Background: on a light field vehicle, each axle turns in a fixed bearing housing, and a hub carries its torque to the wheel. The steering fork hangs on the same hub.

Measured outward from the housing's mounting face:
- outer bearing's inner ring: ends at 53.1 mm, and must be clamped by the hub
- housing: ends at 62 mm; its seal, 7 mm wide, runs on a 50 mm diameter
- wheel: an 8 mm plate whose inner face lies at 77 mm, with a 60.3 mm centre hole and four M12 bolts on a 100 mm circle
- axle: a 33.03 mm seat up to 118 mm, then an M20 thread with a 50 mm washer and nut
- key: 10 mm wide, 63 mm long with one round end, 3 mm proud of the axle

Torque is 250 N m steady and 450 N m at peak. Make 240 a year; expect mud.

The key settles the length. At 250 N m its force is 250 / 0.0165 = 15.2 kN, and on 3 × 58 mm of flank that is 87 MPa; the peak gives 157. A hub that ended with the wheel plate, at 85 mm, would leave at most 32 mm of flank and 284 MPa at the peak, too close to the steel's yield. So the nose runs on to 120 mm, which is also 2 mm past the axle's seat: the nut then clamps hub and bearing, not the axle's own shoulder.

I turn it from C45 hollow bar. From the bearing outward come a 50 mm seal seat, a 124 × 12 mm flange and a 59.9 mm nose that centres the wheel. The flange starts at 65 mm, 3 mm clear of the housing.

The 33 mm bore presses onto the axle and has a broached keyway right through. Bore and seal seat are ground, the one for its fit and the other for the seal's lip. Four M12 threads go through the flange.

The model, in CadQuery:

```python
"""Hub."""

import cadquery as cq

FLANGE_D = 124
FLANGE_T = 12
BEARING_W = 18.1
SEAL_D = 50
OUTER_SEAT = 35
HUB_BORE = 33
HUB_FACE = 77
HUB_END = 120
SPIGOT_D = 60
WHEEL_PCD = 100
HUB_KEY = (10, 8, 63, 5)

edge = 0.5
start = OUTER_SEAT + BEARING_W
flange_back = HUB_FACE - FLANGE_T
seal_r = SEAL_D / 2
flange_r = FLANGE_D / 2
spigot_r = (SPIGOT_D - 0.1) / 2
bore_r = HUB_BORE / 2

# Half the section of a round piece, to revolve about z.
section = [
    (seal_r - edge, start),
    (seal_r, start + edge),
    (seal_r, flange_back),
    (flange_r - edge, flange_back),
    (flange_r, flange_back + edge),
    (flange_r, HUB_FACE - edge),
    (flange_r - edge, HUB_FACE),
    (spigot_r, HUB_FACE),
    (spigot_r, HUB_END - edge),
    (spigot_r - edge, HUB_END),
    (bore_r + edge, HUB_END),
    (bore_r, HUB_END - edge),
    (bore_r, start + edge),
    (bore_r + edge, start),
]
hub = cq.Workplane("XZ").polyline(section).close().revolve(360, (0, 0), (0, 1))

keyway_top = HUB_BORE / 2 + HUB_KEY[1] - HUB_KEY[3] + 0.3
keyway = cq.Workplane("XY").box(keyway_top, HUB_KEY[0], HUB_END, centered=(False, True, False))

wheel_holes = (
    cq.Workplane("XY")
    .polarArray(WHEEL_PCD / 2, 45, 360, 4)
    .circle(12 / 2)
    .extrude(100)
)

result = hub.cut(keyway).cut(wheel_holes)
```
